Four pawls keep a toy's wheels from rolling back, which makes 200,000 a year. Each swings freely on a 2 mm shaft and has to fall into place without a spring. Measured from that shaft, the wheel's axle lies 20.9 mm below and 1.65 mm ahead; at the rear it swings about the shaft from there with the leg, up to 42 degrees forward and 35 back. On the axle turns a ratchet, 2.5 mm thick, with 16 saw teeth: 23 mm across the tips, 20 mm across the roots, with radial locking faces. The pawl stands 0.2 mm further in than the ratchet, to clear the face of the wheel behind it. A locked tooth can press with 10 N, and this load mustn't throw the pawl out.

A load through the shaft's centre can't turn the pawl. A radial face at 10.75 mm radius pushes straight at a shaft 21 mm away when it stands arccos(10.75 / 21) = 59 degrees from the line of centres. The pawl meets the tooth at 60.5 degrees. Over the tooth's whole depth the load then passes within 1.2 mm of the shaft's centre, and friction holds the tip in.

Most of the pawl hangs ahead of the shaft, even with a rear leg right back, so its own weight drops it in. Its blunt end, 6.5 mm long, lies flat on the tooth face, and 10 N over the 1.5 x 2.3 mm where they overlap is 2.9 MPa.

The arm is bent, and its throat stays 2.5 mm outside the tooth tips. A 6 mm hub leaves 1.9 mm of wood round the 2.2 mm hole. It is laser-cut from 2.5 mm plywood, matching the ratchet's thickness.

CAD program (CadQuery, mm):

```python
"""Pawl. It hangs ahead of its shaft, so that its weight drops it into the teeth."""

import math
import cadquery as cq


def polar(length, angle, start=(0, 0)):
    return start[0] + length * math.cos(math.radians(angle)), start[1] + length * math.sin(math.radians(angle))


def offset_from(start, place):
    return place[0] - start[0], place[1] - start[1]


SHEET = 2.5  # bought as 2.4 to 2.6, and set to each batch as measured
RUNNING_HOLE = 2.2
WHEEL_D = 28
RATCHET_D = 23
TOOTH_DEPTH = 1.5
ROOT_R = RATCHET_D / 2 - TOOTH_DEPTH
FRONT_AXLE = (0, WHEEL_D / 2)
PAWL_DISTANCE = 21
FRONT_PAWL_ANGLE = 85.5
FRONT_PAWL = polar(PAWL_DISTANCE, FRONT_PAWL_ANGLE, FRONT_AXLE)
PAWL_HUB_D = 6
PAWL_SEAT_ANGLE = 146  # where on the ratchet its tip drops in
PAWL_KNEE, PAWL_CROOK, PAWL_THROAT = (-13.6, -5.3), (-10.2, -7.7), (-11.3, -10.8)
PAWL_FACE = 6.5  # its blunt end, which lies flat on the tooth's face
PAWL_GAP = 0.03

axle, hub = offset_from(FRONT_PAWL, FRONT_AXLE), PAWL_HUB_D / 2
tip = polar(PAWL_GAP, PAWL_SEAT_ANGLE - 90, polar(ROOT_R + PAWL_GAP, PAWL_SEAT_ANGLE, axle))
heel = polar(PAWL_FACE, PAWL_SEAT_ANGLE, tip)


def tangent(point, side):
    return polar(hub, math.degrees(math.atan2(point[1], point[0]) + side * math.acos(hub / math.hypot(*point))))


back, belly = tangent(PAWL_KNEE, -1), tangent(PAWL_CROOK, 1)
pawl = (
    cq.Workplane("XY")
    .polyline([back, PAWL_KNEE, heel, tip, PAWL_THROAT, PAWL_CROOK, belly])
    .threePointArc((hub, 0), back)
    .close()
    .moveTo(0, 0)
    .circle(RUNNING_HOLE / 2)
    .extrude(SHEET)
)

result = pawl
```
